- Joins one contact from each of three varistor cartridges into a common point inside a surge protector.
- Datum: bar centre, underside on the housing floor, mm.
- Three socket clips, each 6 wide in x and 5.1 in y, with 6 × 2.1 of the foot lying flat between its bends, are laser-welded on top at (−18, −19.2), (18, −19.2) and (0, 19.2).
- Two housing pegs, diameter 2, at (±9, 0).
- Housing hoods hold it down on both sides of each clip, at |y| 11.7 to 12.9 and 22.7 to 23.9, on a top face 1.5 above the floor.
- Live strips, 8 wide, start at |y| 11.8 on the opposite side of each pole: (±18, +) and (0, −). They differ by 1000 V, so keep at least 7 of air.
- One surge of 40 kA, 8/20 µs, about 22,000 A²s; microamperes otherwise.
- 100,000 a year.

Three clips on one level need only a flat piece, so this is a single blanking in tinned brass C260, 1.5 mm thick, with no bends. Brass is stiff, but its zinc boils off under a laser, so the welds to the bronze clips need a test.

A cross bar carries two arms one way and one the other. All are 8 mm wide, which gives the 6 mm clip feet a margin for the weld. The arms end at 23.9 mm, just far enough for the hoods to hold them down. The cross bar's edge stops at 4 mm, which leaves 7.8 mm to the live strips.

The 2.4 mm peg holes leave the least section: (8 − 2.4) × 1.5 = 8.4 mm². The 40 kA surge warms it by only about 6 K. All corners have a 1 mm radius. On the strip, the middle arm of one piece nests between the outer arms of the next.

CAD program (build123d, mm):

```python
"""Star bar."""

from build123d import *

SUB = Mode.SUBTRACT
PITCH = 18
HOOD_T = 1.2
PEG_HOLE = 2.4
STAR_PEGS = [(-PITCH / 2, 0), (PITCH / 2, 0)]
STRIP_T = 1.5
STRIP_W = 8
HOLD_Y = 22.7


def mirrored(half):
    return half + [(-u, v) for u, v in half[::-1]]


arm, arm_y = STRIP_W / 2, HOLD_Y + HOOD_T
star_half = [(PITCH - arm, -arm), (PITCH - arm, -arm_y), (PITCH + arm, -arm_y), (PITCH + arm, arm), (arm, arm), (arm, arm_y)]
STAR_OUTLINE, STAR_R = mirrored(star_half), 1

with BuildPart() as part:
    with BuildSketch() as flat:
        Polygon(*STAR_OUTLINE, align=None)
        fillet(flat.vertices(), STAR_R)
        with Locations(*STAR_PEGS):
            Circle(PEG_HOLE / 2, mode=SUB)
    extrude(amount=STRIP_T)

result = part.part
```
